- Closes the underside of a small servo against dust and splashes, and must not go on the wrong way round.
- Datum: output axis at the underside; x toward the lead; mm.
- Case: 40.5×20.5 with 2 mm corners, x −31.2 to 9.3. Its 38.7×18.7 spigot ends at z 2.6, with a room inside that reaches x 7.7 and, at that end, y ±6; a 0.8 seal cord of soft silicone, 40 Shore A, lies under a step at z 3.8.
- Four 2 mm screws from below at (−10.95±17.95, ±7.9), heads 3.8×1.66, each with a 0.5 cord ring under it. Nothing may stand out below z 0.
- Motor: 17 across at (−21.3, 0), rear face z 2.8, solder tags down to z 1.8.
- Circuit board: underside z 2.75, lead end at x 6.4, pressed up by a 2 mm foam pad.
- Rubber lead seal in the lead end: rests at z 2.6, 4.8 wide; its inner flange is 6.6 wide, x 6.8 to 7.7.
- 3,000 a year.

A thin closed tray with many small features suits moulding, and PA6-GF30 is stiff enough to hold the seal between its screws.

The floor is 1.2 mm thick, 0.6 mm clear of the solder tags, and squeezes the foam pad by 0.45 mm. The skirt is 0.8 mm thick and stops at z 3.18, so the cord is pressed from 0.8 to 0.62 mm. Bosses at the screws land on the case at z 2.6 and set that gap, however hard the screws are driven.

The screw heads sit in pockets 1.7 mm deep that run out to the corners. A gland of 3.2 x 0.4 mm under each head squeezes its ring by a fifth. A block 4.8 mm wide supports the lead seal.

Two lugs rise to z 4.1 on either side of the seal's flange. With the cover turned round they strike the motor, so it fits one way only.

The part in CadQuery (millimetres):

```python
"""Bottom cover."""

import math
import cadquery as cq

CASE_L, CASE_W, CASE_R = 40.5, 20.5, 2.0
LEAD_END = 9.3  # output axis to the end wall
CASE_X = LEAD_END - CASE_L / 2
SCREW_PITCH, SCREW_HOLE = (35.9, 15.8), 2.2
STEP_H = 1.2
CASE_LOW = 2.6
SEAL_GAP = 0.62
LEAD_IN = 0.3
SKIRT_LEAD_IN = 0.2
END_WALL = 1.6
NOTCH_W = 4.8
WALL, SKIN, DRAFT, ROOT_R = 0.8, 1.2, 0.5, 0.3  # side walls, floor, draft in degrees, fillet round the floor
HEAD_ROOM = 4.1
HEAD_SEAT = 1.7
SCREW_GLAND = (3.2, 0.4)
KEY_X, KEY_Y, KEY_H = (6.6, 7.55), (3.45, 4.45), 1.5  # lugs that let the bottom cover on one way only
SCREWS_AT = [(CASE_X + i * SCREW_PITCH[0] / 2, j * SCREW_PITCH[1] / 2) for i in (-1, 1) for j in (-1, 1)]
LOW_STEP = CASE_LOW + STEP_H
BOTTOM_RIM = LOW_STEP - SEAL_GAP


def level(z):
    return cq.Workplane("XY", origin=(0, 0, z))


def case_block(z, height, inset=0.0):
    return (
        level(z)
        .center(CASE_X, 0)
        .rect(CASE_L - 2 * inset, CASE_W - 2 * inset)
        .extrude(height)
        .edges("|Z")
        .fillet(CASE_R - inset)
    )


def corner_blocks(z, height, radius):
    """At each case screw: a round of that radius that runs out to the corner."""
    return (
        level(z)
        .pushPoints([(x + math.copysign(radius, x - CASE_X), y + math.copysign(radius, y)) for x, y in SCREWS_AT])
        .rect(4 * radius, 4 * radius)
        .extrude(height)
        .edges("|Z")
        .fillet(radius)
    )


hollow = case_block(SKIN, BOTTOM_RIM, WALL).edges("<Z").fillet(ROOT_R)
heads = corner_blocks(0, HEAD_SEAT, HEAD_ROOM / 2)
bosses = corner_blocks(SKIN, CASE_LOW - SKIN, HEAD_ROOM / 2 + WALL).intersect(
    case_block(SKIN, CASE_LOW - SKIN, WALL / 2)
)

cover = case_block(0, BOTTOM_RIM).edges("<Z").chamfer(2 * LEAD_IN).cut(hollow)
cover = cover.newObject(cover.faces(">Z").val().innerWires()).edges().chamfer(SKIRT_LEAD_IN)
cover = cover.union(bosses)

# under the strain relief
end_wall = (
    level(SKIN)
    .center(LEAD_END - WALL / 2 - END_WALL / 2, 0)
    .rect(END_WALL, NOTCH_W)
    .extrude(CASE_LOW - SKIN)
)
cover = cover.union(end_wall)

# two lugs rise beside the strain relief; with the cover turned round they strike the motor
lug_end_x = LEAD_END - WALL / 2
lug_end_y = SCREWS_AT[-1][1] - HEAD_ROOM / 2
lug_feet = (
    level(SKIN)
    .pushPoints([((KEY_X[0] + lug_end_x) / 2, side * (KEY_Y[0] + lug_end_y) / 2) for side in (-1, 1)])
    .rect(lug_end_x - KEY_X[0], lug_end_y - KEY_Y[0])
    .extrude(CASE_LOW - SKIN)
)
lugs = (
    level(CASE_LOW)
    .pushPoints([(sum(KEY_X) / 2, side * sum(KEY_Y) / 2) for side in (-1, 1)])
    .rect(KEY_X[1] - KEY_X[0], KEY_Y[1] - KEY_Y[0])
    .extrude(KEY_H, taper=2 * DRAFT)
)
cover = cover.union(lug_feet).union(lugs).edges(">Z").chamfer(SKIRT_LEAD_IN)

screw_holes = level(0).pushPoints(SCREWS_AT).circle(SCREW_HOLE / 2).extrude(LOW_STEP)
glands = level(0).pushPoints(SCREWS_AT).circle(SCREW_GLAND[0] / 2).extrude(HEAD_SEAT + SCREW_GLAND[1])
cover = cover.cut(heads).cut(screw_holes).cut(glands)

result = cover
```
